- When a hand pump draws reagent from a closed bottle, air must follow. This part leads it level through the pump's drum into the valve block. Distances are from the pump's upright axis.
- Valve block, in a soft fluoropolymer: a level 7.0 mm bore from 9.2 to 18 mm out. A 2.6 mm upright passage, centred 11 mm out, leads from it down to the bottle and must stay open.
- Drum: a 7.8 mm hole in line with that bore. The face round it is 10.2 mm across and lies 26.7 mm out.
- Air flow: 10 mL in 3 s.
- It must stay in place through handling and repeated steaming at 121 °C, and bear acid and solvent vapour.
- 20,000 are needed a year.

A headed tube does this, injection moulded in autoclavable PP with one pin for its hole.

The shank is 7.2 mm in the block's 7.0 mm bore, with a 7.4 mm barb near its inner end that bites into the softer block. No screw or glue is needed. In the drum's 7.8 mm hole it has 0.3 mm a side, so only the block grips it and the two holes need not line up exactly.

It is 13.7 mm long under the head. That puts 5 mm of it in the block and ends it 13 mm from the axis, 0.7 mm short of the upright passage. A shank 1 mm longer would begin to cover that passage.

The head, 9.6 × 1.8 mm, stops on the drum's face and covers the clearance round the shank.

The hole is 2.8 mm at the outside, or 6.2 mm². Air passes at 3,300 / 6.2 = 530 mm/s, too slow to hold back the pump.

The part in OpenSCAD (millimetres):

```openscad
// Vent plug. Origin on the head's underside, 26.7 mm from the pump's axis; z points outward.

$fn = 96;

TIGHT = 0.2;  // on the diameter, in moulded push fits
BARB = 0.1;  // how far a barb stands over its push fit
SIDE_X = 11;
VENT_D = 7;
VENT_HEAD = 9.6;
VENT_HOLE = 2.8;
VENT_X = 26.7;

HEAD_H = 1.8;
HEAD_ROUND = 0.6;

r = (VENT_D + TIGHT) / 2;
length = VENT_X - SIDE_X - 2;

module plug() {
    rotate_extrude()
        polygon(concat(
            [
                [VENT_HOLE / 2 + 0.15, -length],
                [r - 0.3, -length],
                [r + BARB, 1.5 - length],
                [r, 1.8 - length],
                [r, 0],
                [VENT_HEAD / 2, 0]
            ],
            // rounded rim of the head
            [for (a = [0 : 3.75 : 90])
                [VENT_HEAD / 2 - HEAD_ROUND + HEAD_ROUND * cos(a),
                 HEAD_H - HEAD_ROUND + HEAD_ROUND * sin(a)]],
            [[VENT_HOLE / 2, HEAD_H]]
        ));
}

plug();
```
